The battery of an outdoor cleaning robot is changed through an opening in its flat roof, 117 mm long by 195 mm wide, in 1.9 mm sheet. Round it the roof has six 3.2 mm screw holes: three lie 61.5 mm ahead of the opening's centre and three as far behind, on the centre line and 85 mm to each side. Rain and wash water run across that roof. I need the rim round the opening, which keeps the water out and gives the hatch something to seal on and hook to.

From the opening's centre, the hatch's inner faces lie 65.1 mm forward, 69.1 mm back and 104.1 mm to each side. Its ceiling is 18.1 mm above the roof, and a 3 mm foam gasket goes under that. The hatch's front wall, 1.9 mm thick, has two slots 17 mm wide, 55 mm either side of centre and from 8 to 11.6 mm above the roof. To open, the hatch slides 3.4 mm forward, then lifts. A thumb screw holds its rear.

If the robot is turned over, the 4 kg battery puts up to 40 N on the front hooks. 120 a year.

A closed ring 16 mm high keeps running water below the opening. I bed its foot on the roof in adhesive sealant, since water would creep under a dry joint. With the 3 mm gasket on top it reaches 19 mm under an 18.1 mm ceiling, so the foam is squeezed 0.9 mm. The wall is 6 mm thick, which gives the gasket a seat and leaves room for screws from below: six 2.3 mm holes, 10 mm deep, for tapping screws.

Two catches, 15 mm wide, project 3 mm from the front face and pass through the hatch's slots. A 3.4 mm slide frees them. They are 3 mm thick at the root and slope on top. At 20 N each the root sees 20 × 3 / 22.5 = 2.7 MPa.

I print it in ASA, which stands sunlight, on its foot. The layers then lie along the catches, so bending doesn't peel them apart. The catches' flat undersides hang 3 mm out, 8 mm above the bed, so each is printed on a support. At 120 a year a mould isn't worth making.

CAD program (build123d, mm):

```python
"""Hatch collar. X points forward and Z up; the opening's centre is at X 71, Y 0, and the roof's upper face at Z 218."""

from math import acos, sin, tan
from build123d import *

LID_TOP = 218
COLLAR_X, COLLAR_L, COLLAR_W, COLLAR_H, COLLAR_WALL = 71, 129, 207, 16, 6
COLLAR_SCREWS = [(COLLAR_X + i * (COLLAR_L - COLLAR_WALL) / 2, y) for i in (-1, 1) for y in (-85, 0, 85)]
CATCH_Y, CATCH_Z, CATCH_W, CATCH_H = 55, 226, 15, 3
X, Y, Z = Vector(1, 0, 0), Vector(0, 1, 0), Vector(0, 0, 1)


def outline(*corners):
    """A face through corners (u, v), or (u, v, radius) where they are rounded."""
    points, runs = [Vector(*c[:2]) for c in corners], []
    for k, (corner, p) in enumerate(zip(corners, points)):
        back, on = (points[k - 1] - p).normalized(), (points[(k + 1) % len(points)] - p).normalized()
        if len(corner) > 2 and corner[2]:
            half = acos(back.dot(on)) / 2
            reach = corner[2] / tan(half)
            runs.append((p + back * reach, p + (back + on).normalized() * (corner[2] / sin(half) - corner[2]), p + on * reach))
        else:
            runs.append((p,))
    edges = []
    for run, following in zip(runs, runs[1:] + runs[:1]):
        if len(run) == 3:
            edges.append(Edge.make_three_point_arc(*run))
        if (run[-1] - following[0]).length > 1e-6:
            edges.append(Edge.make_line(run[-1], following[0]))
    face = Face(Wire(edges))
    return face if face.normal_at().Z > 0 else -face


def across(face, y0, y1, mode=Mode.ADD):
    """Extrudes a side view (x, z) from y0 to y1."""
    extrude(Plane.XZ.offset(-y0) * face, y1 - y0, dir=Y, mode=mode)


def upward(face, z0, z1, mode=Mode.ADD):
    """Extrudes a plan (x, y) from z0 to z1."""
    extrude(Plane.XY.offset(z0) * face, z1 - z0, dir=Z, mode=mode)


def facing(point, way, side=None):
    """A place at the point whose Z points that way."""
    return Plane(point, x_dir=side or (Y if abs(way.X) > 0.9 else X), z_dir=way).location


def sink(profile, way, points):
    """Holes of one half section, sunk at the points into a face that looks that way."""
    with Locations(*[facing(p, way) for p in points]):
        add(Solid.revolve(Plane.XZ * outline(*profile), 360, Axis.Z), mode=Mode.SUBTRACT)


def drill(d, depth, way, points):
    sink([(0, 0), (d / 2, 0), (d / 2, -depth), (0, -depth)], way, points)


def collar_plan():
    with BuildSketch() as plan:
        with Locations((COLLAR_X, 0)):
            RectangleRounded(COLLAR_L, COLLAR_W, 5)
            RectangleRounded(COLLAR_L - 2 * COLLAR_WALL, COLLAR_W - 2 * COLLAR_WALL, 3, mode=Mode.SUBTRACT)
    return plan.sketch


front = COLLAR_X + COLLAR_L / 2
with BuildPart() as collar:
    upward(collar_plan(), LID_TOP, LID_TOP + COLLAR_H)
    for y in (-CATCH_Y, CATCH_Y):
        across(outline((front, CATCH_Z), (front + 3, CATCH_Z), (front + 3, CATCH_Z + 1.5), (front, CATCH_Z + CATCH_H)), y - CATCH_W / 2,
               y + CATCH_W / 2)
    drill(2.3, 10, -Z, [(x, y, LID_TOP) for x, y in COLLAR_SCREWS])

result = collar.part
```
